A hinge for outside doors has a hardened stud that locks the shut door to its frame. This leaf carries the stud and is screwed to the door. Datums: pin axis, mid-height, and the mounting plane 4.25 mm from the axis.

- Pocket 3 mm deep, ±44.5 mm high, 8.5 to 44.5 mm off the axis, corners of 10 mm radius; nothing may stand behind it.
- Pin 7.7 mm; barrel at most 16 mm.
- The frame leaf's knuckles fill 0 to 9.5 and 29.5 to 44.5 mm, above and below mid-height.
- Stud at mid-height, 31.5 mm out: 11 mm shoulder with 0.5 mm root radius, 3 mm grip, 8 mm riveted tail flaring 0.8 mm under a head 10.5 mm across and 1.1 mm high.
- Shut, the frame leaf lies 2.5 mm away, with an 18.5 mm hole opposite the stud.
- Four 4.5 mm screws, 90 degree heads 9 mm across, sunk.
- 800 N along the pin, 250 N sideways; 6 kN on the stud, away from the barrel.
- Outdoors; 300,000 a year.

The hard question is where to put a 1.1 mm rivet head in a 3 mm leaf that must lie flat. Recessing it would thin the sheet just where the stud pulls, so the sheet is raised into a boss 1.4 mm high. The head then lies 0.3 mm inside the mounting plane and the stud keeps its full 3 mm grip.

The boss slopes from about 18 mm across at its rounded foot to a flat top 12.4 mm across, which suits embossing and seats the 11 mm shoulder. Its 8 mm hole has a 0.5 mm lead-in and a 0.8 mm countersink behind. Bearing pressure is 6000 / (8 x 2.5) = 300 MPa, hence S355 strip with 355 MPa yield.

A progressive die pierces, cranks and curls the two 19.5 mm knuckles to an 8 mm bore; boss and screw seats are pressed, and the leaf is tumbled and zinc plated. The knuckles have 0.25 mm free at each end. The 25 degree crank brings the barrel to its 4.25 mm height.

CAD program (FreeCAD, mm):

```python
"""Stud leaf, lying on its mounting plane at z = 0.

The pin's axis runs along X at y = 0, z = 4.25; mid-height is x = 0.
"""

import math

import FreeCAD as App
import Part
from FreeCAD import Vector

WIDTH = 89
HEIGHT = 89
THICK = 3
CORNER_R = 10  # fits a pocket routed with a 20 mm bit
EDGE_Y = 8.8  # inner edge, from the pin's axis
NOTCH_R = 1
CLIP = 1  # off the stud leaf's inner corners
ROLL_R = 0.6  # die roll round the rim of the face, as far as the clipped corners
EDGE_R = 0.3  # round the knuckles' ends and along the back's inner edge
SHUT_GAP = 2.5  # between the parallel leaves
BARREL_D = 14
MIDDLE_KNUCKLE = 19
END_KNUCKLE = 15
KNUCKLE_GAP = 0.25
CRANK_ANGLE = 25  # offset bend at each knuckle's root
CRANK_R = 1.5 * THICK
CURL_ANGLE = 296  # leaves an open seam at the root
SEATS = [(side * x, y) for x, y in ((34, 23), (18, 35)) for side in (1, -1)]
SINK_D = 9.8
SINK_ANGLE = 90
SINK_DEPTH = 2.5
STAR_D = 8.8
STAR_SLOT = 1.4
STAR_TURN = 90  # one slot lies across the pin's axis
TEETH = 6
TOOTH_R = 1.4
STUD_Y = 31.5
BOSS_FOOT_D = 17.5
BOSS_TOP_D = 13
BOSS_H = 1.4
BOSS_R = 1
RING_D = 23  # coined flat round the boss
RING_DEPTH = 0.1
TAIL_D = 8  # the soft end fills its hole once riveted
LEAD_IN = 0.5  # chamfer in the boss, and the radius under the shoulder
RIVET_FLARE = 0.8  # countersink behind the boss, which the tail fills
AXIS_Z = THICK + SHUT_GAP / 2
BARREL_R = BARREL_D / 2
INNER_X = MIDDLE_KNUCKLE / 2
OUTER_X = HEIGHT / 2 - END_KNUCKLE
STUD_LEAF_TABS = [(a + KNUCKLE_GAP, b - KNUCKLE_GAP) for a, b in ((-OUTER_X, -INNER_X), (INNER_X, OUTER_X))]
SLOPE = math.radians(CRANK_ANGLE)
RAMP_L = ((BARREL_R + CRANK_R) * math.cos(SLOPE) - AXIS_Z - CRANK_R) / math.sin(SLOPE)
CRANK_Y = (BARREL_R + CRANK_R) * math.sin(SLOPE) + RAMP_L * math.cos(SLOPE)


def leaf_outline(tabs):
    """The leaf's outline as a tall block."""
    end_x, rim_y = HEIGHT / 2, WIDTH / 2
    points = [(-end_x, rim_y), (-end_x, EDGE_Y + CLIP), (-end_x + CLIP, EDGE_Y)]
    for start, end in tabs:
        points += [(start, EDGE_Y), (start, -EDGE_Y), (end, -EDGE_Y), (end, EDGE_Y)]
    points += [(end_x - CLIP, EDGE_Y), (end_x, EDGE_Y + CLIP), (end_x, rim_y)]
    wire = Part.makePolygon([Vector(x, y, -BARREL_D) for x, y in points + points[:1]])
    outline = Part.Face(wire).extrude(Vector(0, 0, 2 * BARREL_D))

    corners = [
        edge for edge in outline.Edges
        if abs(edge.CenterOfMass.z) < 1 and edge.CenterOfMass.y > rim_y - 0.01
    ]
    outline = outline.makeFillet(CORNER_R, corners)
    roots = [
        edge for edge in outline.Edges
        if abs(edge.CenterOfMass.z) < 1
        and abs(edge.CenterOfMass.y - EDGE_Y) < 0.01
        and abs(edge.CenterOfMass.x) < OUTER_X + NOTCH_R
    ]
    return outline.makeFillet(NOTCH_R, roots)


def star():
    half = math.pi / TEETH
    slot_r = STAR_SLOT / 2
    slot_end = STAR_D / 2 - slot_r
    tooth_start = (slot_r + TOOTH_R) / math.tan(half)
    tooth_tip = (slot_r + TOOTH_R) / math.sin(half) - TOOTH_R

    def point(along, across, angle):
        a = math.radians(angle)
        return Vector(
            along * math.cos(a) - across * math.sin(a),
            along * math.sin(a) + across * math.cos(a),
            0,
        )

    edges = []
    pitch = 360 / TEETH
    for i in range(TEETH):
        turn = STAR_TURN + i * pitch
        a = point(tooth_start, -slot_r, turn)
        b = point(slot_end, -slot_r, turn)
        c = point(slot_end, slot_r, turn)
        d = point(tooth_start, slot_r, turn)
        edges += [
            Part.makeLine(a, b),
            Part.Arc(b, point(STAR_D / 2, 0, turn), c).toShape(),
            Part.makeLine(c, d),
            Part.Arc(
                d, point(tooth_tip, 0, turn + pitch / 2), point(tooth_start, -slot_r, turn + pitch)
            ).toShape(),
        ]
    return Part.Face(Part.Wire(edges))


def crank(radius, angle):
    """A point about the centre of the crank's bend, in the YZ plane."""
    a = math.radians(angle)
    return Vector(0, CRANK_Y + radius * math.cos(a), -CRANK_R + radius * math.sin(a))


def barrel(radius, angle):
    """A point about the pin's axis, in the YZ plane."""
    a = math.radians(angle)
    return Vector(0, radius * math.cos(a), AXIS_Z + radius * math.sin(a))


def plain_leaf(tabs):
    """A leaf with its screw seats, and a cranked and curled knuckle on each tab."""
    bend_mid, bend_end = 90 + CRANK_ANGLE / 2, 90 + CRANK_ANGLE
    curl_start = CRANK_ANGLE - 90
    curl_mid, curl_end = curl_start - CURL_ANGLE / 2, curl_start - CURL_ANGLE
    bore_r = BARREL_R - THICK
    rim_back, rim_face = Vector(0, WIDTH / 2, 0), Vector(0, WIDTH / 2, THICK)
    bend_back, bend_face = Vector(0, CRANK_Y, 0), Vector(0, CRANK_Y, THICK)
    profile = Part.Wire([
        Part.makeLine(rim_back, bend_back),
        Part.Arc(bend_back, crank(CRANK_R, bend_mid), crank(CRANK_R, bend_end)).toShape(),
        Part.makeLine(crank(CRANK_R, bend_end), barrel(BARREL_R, curl_start)),
        Part.Arc(
            barrel(BARREL_R, curl_start), barrel(BARREL_R, curl_mid), barrel(BARREL_R, curl_end)
        ).toShape(),
        Part.makeLine(barrel(BARREL_R, curl_end), barrel(bore_r, curl_end)),
        Part.Arc(
            barrel(bore_r, curl_end), barrel(bore_r, curl_mid), barrel(bore_r, curl_start)
        ).toShape(),
        Part.makeLine(barrel(bore_r, curl_start), crank(CRANK_R + THICK, bend_end)),
        Part.Arc(
            crank(CRANK_R + THICK, bend_end), crank(CRANK_R + THICK, bend_mid), bend_face
        ).toShape(),
        Part.makeLine(bend_face, rim_face),
        Part.makeLine(rim_face, rim_back),
    ])
    profile.translate(Vector(-HEIGHT / 2, 0, 0))
    leaf = Part.Face(profile).extrude(Vector(HEIGHT, 0, 0)).common(leaf_outline(tabs))

    # The outer edge of the face; a fillet on it runs on round the corners.
    rim = [
        edge for edge in leaf.Edges
        if edge.CenterOfMass.y > WIDTH / 2 - 0.01 and edge.CenterOfMass.z > THICK - 0.01
    ]
    leaf = leaf.makeFillet(ROLL_R, rim)
    # The outer edge of each knuckle's ends; a fillet on it runs on along the back.
    knuckle_ends = [
        edge for edge in leaf.Edges
        if isinstance(edge.Curve, Part.Circle)
        and math.isclose(edge.Curve.Radius, BARREL_R, abs_tol=1e-5)
    ]
    leaf = leaf.makeFillet(EDGE_R, knuckle_ends)

    star_hole = star().extrude(Vector(0, 0, THICK))
    sink_end_r = SINK_D / 2 - SINK_DEPTH * math.tan(math.radians(SINK_ANGLE / 2))
    for x, y in SEATS:
        leaf = leaf.cut(star_hole.translated(Vector(x, y, 0)))
        leaf = leaf.cut(
            Part.makeCone(SINK_D / 2, sink_end_r, SINK_DEPTH, Vector(x, y, THICK), Vector(0, 0, -1))
        )
    return leaf


def boss():
    """The boss with its coined ring, and the lead-in for the stud's tail."""
    ring, top = THICK - RING_DEPTH, THICK + BOSS_H
    lead_in = Part.makeCone(
        TAIL_D / 2 + LEAD_IN, TAIL_D / 2, LEAD_IN, Vector(0, 0, top), Vector(0, 0, -1)
    )
    body = Part.makeCylinder(RING_D / 2, ring).fuse(
        Part.makeCone(BOSS_FOOT_D / 2, BOSS_TOP_D / 2, top - ring, Vector(0, 0, ring))
    )
    rounded = [
        edge for edge in body.Edges
        if isinstance(edge.Curve, Part.Circle) and edge.Curve.Radius < RING_D / 2 - BOSS_R
    ]
    return body.makeFillet(BOSS_R, rounded).cut(lead_in)


def boss_hollow():
    """Room behind the boss, with the countersink for the rivet."""
    inset = THICK * math.tan(math.atan2(BOSS_H, (BOSS_FOOT_D - BOSS_TOP_D) / 2) / 2)
    flare = Part.makeCone(
        TAIL_D / 2 + RIVET_FLARE, TAIL_D / 2, RIVET_FLARE, Vector(0, 0, BOSS_H)
    )
    hollow = Part.makeCone(BOSS_FOOT_D / 2 - inset, BOSS_TOP_D / 2 - inset, BOSS_H)
    top_edge = max(hollow.Edges, key=lambda edge: edge.CenterOfMass.z)
    return hollow.makeFillet(BOSS_R, [top_edge]).fuse(flare)


ring_recess = Part.makeCylinder(RING_D / 2, RING_DEPTH, Vector(0, STUD_Y, THICK - RING_DEPTH))
tail_hole = Part.makeCylinder(TAIL_D / 2, THICK + BOSS_H, Vector(0, STUD_Y, 0))

result = (
    plain_leaf(STUD_LEAF_TABS)
    .cut(ring_recess)
    .fuse(boss().translated(Vector(0, STUD_Y, 0)))
    .cut(boss_hollow().translated(Vector(0, STUD_Y, 0)))
    .cut(tail_hole)
    .removeSplitter()
)
Part.show(result)
```
